- Adds buoyancy in the space between two frame plates, 54 mm apart; it should come away with the outer plate.
- Datum: x outward from the vehicle's axis, y up from the lower cage ring.
- Room: x from 100 (electronics housing) to 283. Top: y = 164 as far as x = 210, and 174 beyond. A chain runs below y = 1, and an M8 head on the drive plate, at (151.4, -1.3), reaches y = 5.2.
- Crossing it: a turning 33 mm shaft at (201.8, 54.4), 35 mm across in the last 7 mm before the drive plate. Round it, a bush flange 42 mm across stands 2 mm proud of the outer plate, and a spigot 56 mm across stands 4 mm proud of the drive plate.
- On the drive plate, four M8 heads, 8 mm high, lie on a 74 mm circle round the shaft at 25, 115, 205 and 295°. A key reaches them from the outer plate.
- Pin flanges, 53 mm across, at (188, -3) and (249, 16).
- A spacer block fills x 253 to 279, y 51 to 87; a blade rises outward from it at about 45°.
- Water pressure 1.0 MPa; 16 a year.

Every litre here lifts about a kilogram, less the foam's own weight, so the float fills what the neighbours leave. One slab of closed-cell foam, 53 mm thick, is routed to outline. The foam grade must stand 1.0 MPa.

The lower edge starts at y = 7 above the chain and climbs in two steps over the pin flanges. The front passes over the spacer block and follows the blade's slope. The top rises to y = 173 only where the ceiling does. That step stands at x = 218, where its 9 mm round passes the ceiling's edge by 0.9 mm; at x = 215 it would pass by only 0.06 mm, too little for routed foam.

The shaft turns in a 44 mm hole, 5.5 mm clear all round; the bush flange has 1 mm. On the drive plate's side a recess of 102 mm, 9 mm deep, clears the screw heads and the spigot. Three 10 mm holes let the key through to them; the fourth screw lies below the float's edge. Bonded to the outer plate, the float lifts off with it.

It displaces about 1.1 litres.

The model, in CadQuery:

```python
"""Cheek float. Fills the room between two cheeks above the chain, and comes away with the outer cheek.."""

import math
import cadquery as cq

DECK_TOP = 174
DECK_T = 10
DECK_REACH = 210
FLOAT_WELL = 102
FLOAT_TOP = DECK_TOP - 1
FLOAT_SILL = 7
BASE_AT = (248, -66)
CHEEK_IN = 27
CHEEK_NOSE = 35
CHEEK_TOP = DECK_TOP - DECK_T
CHEEK_FRONT = BASE_AT[0] + CHEEK_NOSE
ARM_SCREWS = [(266, 60), (266, 78)]
KEY_HOLE = 10
GUARD_CHAIN, GUARD_CHAIN_ANGLE = 129, 111
BASE_SHOE = (188, -3)
GUARD_SHOE = (249, 16)
SHOE_FLANGE_D = 53
FLANGE_PCD = 74
KNUCKLE_DRIVE_TURN = 70                    # turns the drive's four screws about its shaft


def polar(r, angle, about=(0, 0)):
    return (about[0] + r * math.cos(math.radians(angle)), about[1] + r * math.sin(math.radians(angle)))


def outline(points):
    """A closed wire through (x, y) corners, from a sharp first one; a third figure rounds that corner."""
    wire = cq.Workplane("XY").moveTo(*points[0])
    for before, here, after in zip(points, points[1:], [*points[2:], points[0]]):
        p = cq.Vector(*here[:2])
        if len(here) == 2:
            wire = wire.lineTo(p.x, p.y)
            continue
        a, b = (cq.Vector(*before[:2]) - p).normalized(), (cq.Vector(*after[:2]) - p).normalized()
        half = math.acos(a.dot(b)) / 2
        reach = here[2] / math.tan(half)
        start, end = p + a * reach, p + b * reach
        middle = p + (a + b).normalized() * (here[2] / math.sin(half) - here[2])
        wire = wire.lineTo(start.x, start.y).threePointArc((middle.x, middle.y), (end.x, end.y))
    return wire.close()


KNUCKLE_DRIVE_AT = polar(GUARD_CHAIN, GUARD_CHAIN_ANGLE, BASE_AT)
KNUCKLE_FLANGE_SCREWS = [polar(FLANGE_PCD / 2, KNUCKLE_DRIVE_TURN + 45 + 90 * k, KNUCKLE_DRIVE_AT) for k in range(4)]
ARM_BLOCK = (ARM_SCREWS[0][0] - 13, ARM_SCREWS[0][0] + 13, ARM_SCREWS[0][1] - 9, ARM_SCREWS[1][1] + 9)
FLOAT_SHAFT_HOLE, FLOAT_RECESS_D, FLOAT_RECESS = 44, 102, 9
FLOAT_KEY_HOLES = [p for p in KNUCKLE_FLANGE_SCREWS if p[1] > GUARD_SHOE[1] + KEY_HOLE]

(x0, x1, y0, y1), front, thick = ARM_BLOCK, CHEEK_FRONT - 1, 2 * CHEEK_IN - 1
low, high = [(x - SHOE_FLANGE_D / 2 - 4, y + SHOE_FLANGE_D / 2 + 2) for x, y in (BASE_SHOE, GUARD_SHOE)]      # it steps over the pin flanges

result = (
    outline([(FLOAT_WELL, FLOAT_SILL), (low[0], FLOAT_SILL, 3), (low[0] + 10, low[1], 9), (high[0], low[1], 3), (high[0] + 10, high[1], 9), (x0 - 3, high[1], 3),
             (x0 - 3, y1 + 3, 9), (x0 + 11, y1 + 3, 9), (front, y1 + 21, 5), (front, FLOAT_TOP, 5),
             (DECK_REACH + 8, FLOAT_TOP), (DECK_REACH + 8, CHEEK_TOP - 1, 9), (FLOAT_WELL, CHEEK_TOP - 1)])      # the step's round clears the ceiling's edge
    .extrude(thick)
    .faces(">Z").workplane(origin=(0, 0, 0))
    .pushPoints([KNUCKLE_DRIVE_AT])
    .cboreHole(FLOAT_SHAFT_HOLE, FLOAT_RECESS_D, FLOAT_RECESS)
    .pushPoints(FLOAT_KEY_HOLES)
    .hole(KEY_HOLE)
)
```
